This plate closes the opening in a sloping control desk and carries the operator's controls. Datum: the middle of the desk's front edge, x to the right, y up the slope.

The desk is 1820 x 400 mm. Its opening is 700 x 270 mm, centred at (0, 225). M6 nuts sit under the desk at (±778, 120) and (±712, 300).

Controls:
- touch panel, 1.7 kg, snapping into a 320 x 200 mm cut-out at (0, 240); its catches suit a 3 mm wall
- stop button at (−285, 150)
- push buttons at (−275, 295) and (255, 155), (255, 225), (255, 295)

All buttons are the standard 22 mm type. Operators lean on the panel with about 100 N. The lid must lift off with its controls for wiring. We make 12 a year.

The panel's catches fix the thickness at 3 mm, so the lid is laser cut from 3 mm DC01 in one setting, with every cut-out in the same blank.

It measures 1740 x 345 mm with 12 mm corners, centred at (0, 210). The nuts lie far outside the opening, and this width covers them. In front the lid laps the opening by 52 mm and behind by 22 mm, so dust finds no straight way in.

Button holes are 22.5 mm and screw holes 6.6 mm, which forgives small errors in the nuts' places.

On each side of the panel, a strip 190 mm wide spans the 270 mm opening. If one strip took all 100 N, it would bend about 0.5 mm: 100 x 270³ / (48 x 210,000 x 428). It needs no folded edge.

The model, in build123d:

```python
"""Desk lid."""

from build123d import *

X, Y, Z = Vector(1, 0, 0), Vector(0, 1, 0), Vector(0, 0, 1)
TOP = Plane.XY
CUT = Mode.SUBTRACT
CLEAR = {4: 4.5, 5: 5.5, 6: 6.6, 8: 9, 10: 11, 12: 13.5, 16: 17.5, 20: 22}
CONSOLE_W = 1820
LID_T, LID_SCREWS = 3, [(-778, 120), (778, 120), (-712, 300), (712, 300)]
PANEL_AT = (0, 240)
PANEL_CUT = (320, 200)
STOP_BUTTON_AT = (-285, 150)
BUTTONS_AT, BUTTON_HOLE = [(-275, 295), (255, 155), (255, 225), (255, 295)], 22.5  # IEC 60947-5-1


def at(origin, up=Z, x=None):
    """A place whose own z points along up."""
    return Location(Plane(origin=origin, x_dir=x or (Y if abs(up.X) > 0.9 else X), z_dir=up))


def on_z(z, points):
    return [(x, y, z) for x, y in points]


def boss(d, starts, way, length, mode=Mode.ADD):
    with Locations(*[at(start, way) for start in starts]):
        Cylinder(d / 2, length, align=(Align.CENTER, Align.CENTER, Align.MIN), mode=mode)


def holes(d, mouths, way, depth):
    boss(d, mouths, way, depth, CUT)


def rectangle(plane, wide, high, radius=0, centres=((0, 0),)):
    with BuildSketch(plane) as sketch:
        with Locations(*centres):
            RectangleRounded(wide, high, radius) if radius else Rectangle(wide, high)
    return sketch.sketch


with BuildPart() as p:
    extrude(rectangle(TOP, CONSOLE_W - 80, 345, 12, [(0, 210)]), LID_T)
    extrude(rectangle(TOP, *PANEL_CUT, 0, [PANEL_AT]), LID_T, mode=CUT)
    holes(BUTTON_HOLE, on_z(0, BUTTONS_AT + [STOP_BUTTON_AT]), Z, LID_T)
    holes(CLEAR[6], on_z(0, LID_SCREWS), Z, LID_T)

result = p.part
```
